This part joins the three legs, the water pipe and the spraying head of a garden sprinkler stand, 100,000 a year. Measured from the level of the leg pivots, three tubes 27 mm wide and 23 mm deep swing on 5 mm rivets at 44 mm radius, 120 degrees apart, from upright to 30 degrees outward; a pipe with an M22 x 1.5 male thread ends 1.6 mm below that level under a 2 mm flat seal, 20 mm across; and the head seats 27 mm above it with a 15 mm long 1/2-14 NPSM male thread, a 2 mm O-ring of 21 mm bore, and an 18 mm flange that turns 21.1 mm below the seat. It stays outdoors, bears water surges of 8.3 bar and 100 N along any leg, and comes from a shop whose moulds have no unscrewing cores or slanting slides.

Three leg mouths, two threads and a water passage in one piece point to a moulding, and 100,000 a year pays for the tool. I choose PA6 with 30% glass for stiffness outdoors.

The shape is a hollow three-armed dome with 2.6 mm walls, open below so that it draws straight up and down. A leg's 100 N on two cheeks gives 100 / (2 × 2.6 × 5) = 3.8 MPa under the rivet.

A central tube, 28 mm across at the top, takes both threads. A 3 mm web divides it at pivot level, and the riser's seal presses on its underside. Above the web the bore is 24 mm deep, so the head's flange turns 2.9 mm clear of it. The wall round the head thread is about 3.4 mm, and a surge stresses it to 0.83 × 10.5 / 3.4 = 2.6 MPa.

The O-ring seat is 1.55 mm deep, a squeeze of 22%. Both threads are tapped, and the pivot holes and the 13 mm waterway drilled, after moulding.

The model, in CadQuery:

```python
"""Hub."""

from math import cos, radians, sin, tan
import cadquery as cq

DRAFT, FIT_DRAFT = 1, 0.5
PIVOT_R = 44
LEG_W = 27
LEG_D = 23
PIVOT_D = 5
HUB_TOP, HUB_RIM, HUB_LIP, HUB_TIP_Z, HUB_PAD_D, HUB_WALL, HUB_SCOOP, HUB_ARCH = 27, -11, 5, 12, 38, 2.6, 36, 70
HUB_GAP, HUB_HEEL, HUB_EDGE, HUB_BOSS_D, HUB_BOSS_TOP = LEG_W + 0.8, 5, 2, 58, 8
HUB_R = PIVOT_R + LEG_D / 2 + HUB_WALL
HUB_TUBE_D, HUB_TUBE_END, HUB_WEB, WATERWAY = 28, -28, 3, 13
HEAD_FEMALE = 21
HEAD_CORE = 19.1
HEAD_TAP = 17
RING_D, RING_CORD, RING_SEAT = 21, 2, 1.55
RISER_D = 22
RISER_CORE = 20.5
UNTAPPED = 4


def bore(plane, d, depth, taper=0):
    """A round hole or core pin that starts on the plane and runs along its normal."""
    return cq.Workplane(plane).circle(d / 2).extrude(depth, taper=taper)


def above(z):
    return cq.Plane((0, 0, z), (1, 0, 0), (0, 0, 1))


def below(z):
    return cq.Plane((0, 0, z), (1, 0, 0), (0, 0, -1))


def turned(*outline):
    """A solid of revolution about z from (diameter, z) corners."""
    return cq.Workplane("XZ").polyline([(d / 2, z) for d, z in outline]).close().revolve()


def hub_plan(grow, z):
    """The outline of the three arms at height z, with a round scoop between each two."""
    def spot(x, y, angle):
        c, s = cos(radians(angle)), sin(radians(angle))
        return x * c - y * s, x * s + y * c

    half = HUB_GAP / 2 + grow
    centre = HUB_GAP / 2 + HUB_SCOOP  # of the scoop, from the middle line of the arm
    root = centre / tan(radians(60))
    waist = centre / sin(radians(60)) - (HUB_SCOOP - grow)
    plan = cq.Workplane("XY", origin=(0, 0, z)).moveTo(root, -half)
    for angle in (0, 120, 240):
        plan = (
            plan.lineTo(*spot(2 * HUB_R, -half, angle))
            .lineTo(*spot(2 * HUB_R, half, angle))
            .lineTo(*spot(root, half, angle))
            .threePointArc(spot(waist, 0, angle + 60), spot(root, -half, angle + 120))
        )
    return plan.close().val()


def hub_solid(inset):
    """The three-armed dome; inset by the wall it is the room inside, with a mouth for each leg."""
    if inset:
        tip = [(HUB_R - inset + 0.1, HUB_LIP), (2 * HUB_R, HUB_LIP), (2 * HUB_R, HUB_RIM)]
    else:
        tip = [(HUB_R + 0.2, HUB_RIM + HUB_HEEL), (HUB_R - HUB_HEEL, HUB_RIM)]
    profile = (
        cq.Workplane("XZ")
        .moveTo(HUB_PAD_D / 2 - 1, HUB_TOP - 1 - inset)
        .radiusArc((HUB_R - inset - 0.1, HUB_TIP_Z - inset * 0.6), HUB_ARCH)
    )
    for x, z in [*tip, (0, HUB_RIM), (0, HUB_TOP - 1 - inset)]:
        profile = profile.lineTo(x, z)
    dome = profile.close().revolve()

    grow = 0.3 + HUB_WALL - inset
    lean = (HUB_TOP - HUB_RIM) * tan(radians(DRAFT))
    arms = cq.Solid.makeLoft([hub_plan(grow, HUB_RIM), hub_plan(grow - lean, HUB_TOP)], True)
    dome = dome.intersect(cq.Workplane(obj=arms))
    if not inset:
        dome = (
            dome.edges()
            .filter(lambda e: HUB_LIP < e.BoundingBox().zmin < HUB_TOP - 2 and e.BoundingBox().ylen > 0.1)
            .fillet(HUB_EDGE)
        )
    d, top = HUB_BOSS_D - 2 * inset, HUB_BOSS_TOP - inset * 0.4  # a round boss stands out between the arms
    return dome.union(turned((0, HUB_RIM), (d, HUB_RIM), (d - 0.8, top), (d - 14, top + 7), (0, top + 7)))


machined = True

hub = (
    hub_solid(0)
    .cut(hub_solid(HUB_WALL))
    .union(turned((0, HUB_TOP - 2), (HUB_PAD_D, HUB_TOP - 2), (HUB_PAD_D - 2, HUB_TOP), (0, HUB_TOP)))
    .union(bore(below(HUB_TOP - 1), HUB_TUBE_D, HUB_TOP - 1 - HUB_TUBE_END, FIT_DRAFT))
    .cut(bore(below(HUB_TOP), RING_D + 2 * RING_CORD + 0.6, RING_SEAT))
    .cut(bore(below(HUB_TOP), HEAD_CORE + 0.2, HUB_TOP - HUB_WEB, FIT_DRAFT))
    .cut(bore(above(HUB_TUBE_END), RISER_CORE + 0.2, -HUB_TUBE_END, FIT_DRAFT))
)
if machined:  # tapped and drilled, as the shop's moulds have neither unscrewing cores nor slanting slides
    pivot = cq.Workplane("XZ").center(PIVOT_R, 0).circle(PIVOT_D / 2 + 0.05).extrude(LEG_W, both=True)
    for angle in (0, 120, 240):
        hub = hub.cut(pivot.rotate((0, 0, 0), (0, 0, 1), angle))
    hub = (
        hub.cut(bore(above(HUB_TUBE_END), WATERWAY, HUB_TOP - HUB_TUBE_END))
        .cut(bore(below(HUB_TOP), HEAD_FEMALE, HEAD_TAP))
        .cut(bore(above(HUB_TUBE_END), RISER_D, -HUB_TUBE_END - UNTAPPED))
    )

result = hub
```
